In a screw terminal for wire up to 4 mm², a sliding part must pull the wire up against a fixed copper bar, 3.8 mm wide and 1.2 thick, when an M3 screw standing on that bar is turned with 0.5 N·m. From the crossing of the wire's and the screw's axes, the bar's underside is 2 mm up; the wire enters through a 3.7 mm square throat, and the part slides 4 mm in a pocket 6.4 mm across and 6.2 mm along the wire, from 3.1 mm below to 10 mm above. The yearly need is 10,800.

The part has to surround both bar and wire and carry the screw's thread, so it is a closed loop: 6.2 mm across and 6 mm along the wire, wrapped from 1 mm DC01 strip. At 10,800 a year a multi-slide machine suits it, with drilling and tapping afterwards.

The loop's ends lap over each other above the bar, and the thread runs through both. That gives 2 mm of thread, four turns at 0.5 mm pitch, from thin strip. It also locks the loop shut without a weld. Inside, it is 4.2 mm wide and opens 4.1 mm below the bar, more than the throat, so a wire can't catch on its edge.

The screw pulls with about 0.5 / (0.2 x 0.003) = 830 N. If each flap carried half of this as a plain cantilever, its root would see 415 x 2.1 / 1 mm³ = 870 MPa, far more than soft DC01 can hold. The cage is therefore case-hardened, then zinc-plated; its strength at full torque is to be tested.

The part in CadQuery (millimetres):

```python
"""Terminal cage."""

import cadquery as cq

PLAY = 0.1
POLE_SCREW = (3, 8, 5.6, 2.4)
CAGE_LIFT = 4
BAR_T = 1.2
CAGE_W, CAGE_L, CAGE_T, CAGE_R, FLAP_GAP = 6.2, 6, 1, 0.5, 0.2
BAR_TOP, CAGE_FLOOR = CAGE_LIFT / 2 + BAR_T, -CAGE_LIFT / 2 - PLAY
CAGE_TOP = BAR_TOP + 2 * (FLAP_GAP + CAGE_T)


def cage_corners():
    """The inner and outer corners of the bends, from the lower flap round to the upper one."""
    outside, inside = CAGE_W / 2, CAGE_W / 2 - CAGE_T
    under = BAR_TOP + FLAP_GAP
    inner = [(-inside, under), (-inside, CAGE_FLOOR), (inside, CAGE_FLOOR), (inside, CAGE_TOP - CAGE_T)]
    outer = [
        (-outside, under + CAGE_T),
        (-outside, CAGE_FLOOR - CAGE_T),
        (outside, CAGE_FLOOR - CAGE_T),
        (outside, CAGE_TOP),
    ]
    return inner, outer


def cage_profile():
    """A loop whose two ends lap over each other and share the thread."""
    inner, outer = cage_corners()
    tip, under = CAGE_W / 2 - CAGE_T - FLAP_GAP, BAR_TOP + FLAP_GAP
    upper_end = [(-CAGE_W / 2, CAGE_TOP - CAGE_T), (-CAGE_W / 2, CAGE_TOP)]
    return [(tip, under)] + inner + upper_end + outer[::-1] + [(tip, under + CAGE_T)]


def at_corners(corners):
    """Picks the edges along x that pass through the given (y, z) points."""

    def picked(edge):
        c = edge.Center()
        return any(abs(c.y - y) < 1e-3 and abs(c.z - z) < 1e-3 for y, z in corners)

    return picked


inner, outer = cage_corners()

# Sheet bent along x
cage = cq.Workplane("YZ").polyline(cage_profile()).close().extrude(CAGE_L / 2, both=True)
cage = cage.edges("|X").filter(at_corners(inner)).fillet(CAGE_R)
cage = cage.edges("|X").filter(at_corners(outer)).fillet(CAGE_R + CAGE_T)

screw_hole = cq.Workplane("XY").circle(POLE_SCREW[0] / 2).extrude(CAGE_TOP)

result = cage.cut(screw_hole)
```
